A corkscrew's worm swings on this pin and pulls on it with up to 450 N. Measured from the handle's middle plane, two hardened steel plates run from 0.65 to 2.65 mm on each side, with 3.1 mm holes, and the worm's 1.1 mm tang sits between them with a 3.1 mm hole. Outside them is a plated plastic cover with 3.4 mm holes, 12.6 mm wide over its faces. The pin goes in last, from one side, against a spring that presses on the worm. It must not work out, and the plating must not be hammered or squeezed. The ends show and are touched by wet hands. 100,000 a year.

Setting a rivet head here would crack the plating, so the pin has no heads. It is held by a press fit in steel instead. A straight knurl, 3.2 mm across and 1.8 mm long, lies wholly inside the near plate and grips its 3.1 mm hole by 0.1 mm.

The rest is plain 3 mm wire, free in the worm and the far plate, and 0.2 mm clear of the cover all round. At 450 N the pin bends over a very short span: 225 N × 1.4 mm on 2.65 mm³ is about 120 MPa, so drawn 304 stainless is enough.

It is 13.6 mm long, so each end stands about 0.5 mm out of the cover. Both ends are domed in the header, which makes them smooth to touch and helps the pin find its holes.

The model, in OpenSCAD:

```openscad
// Worm pin. Domed at both ends and pressed into the core, so that nothing is set against the plated cover.

$fn = 96;

RIVET_D = 3;
RIVET_DOME = 0.55;
WORM_PIN_L = 13.6;
KNURL_D = 3.2;
KNURL_L = 1.8;
GAP = 1.3;
PLATE_T = 2;
PLATE_OUT = GAP / 2 + PLATE_T;

top = WORM_PIN_L / 2;
dome_r = (pow(RIVET_D, 2) / 4 + pow(RIVET_DOME, 2)) / (2 * RIVET_DOME);
dome_angle = asin(RIVET_D / 2 / dome_r);
dome_steps = 16;

// the dome's arc, from the axis to its rim
dome = [
    for (i = [0 : dome_steps])
        let (a = dome_angle * i / dome_steps)
            [dome_r * sin(a), top - dome_r * (1 - cos(a))]
];

module pin() {
    rotate_extrude()
        polygon(concat(
            [for (p = dome) [p[0], -p[1]]],
            [for (i = [dome_steps : -1 : 0]) dome[i]]
        ));
}

module knurl() {
    translate([0, 0, PLATE_OUT - KNURL_L])
        cylinder(d = KNURL_D, h = KNURL_L);
}

union() {
    pin();
    knurl();
}
```
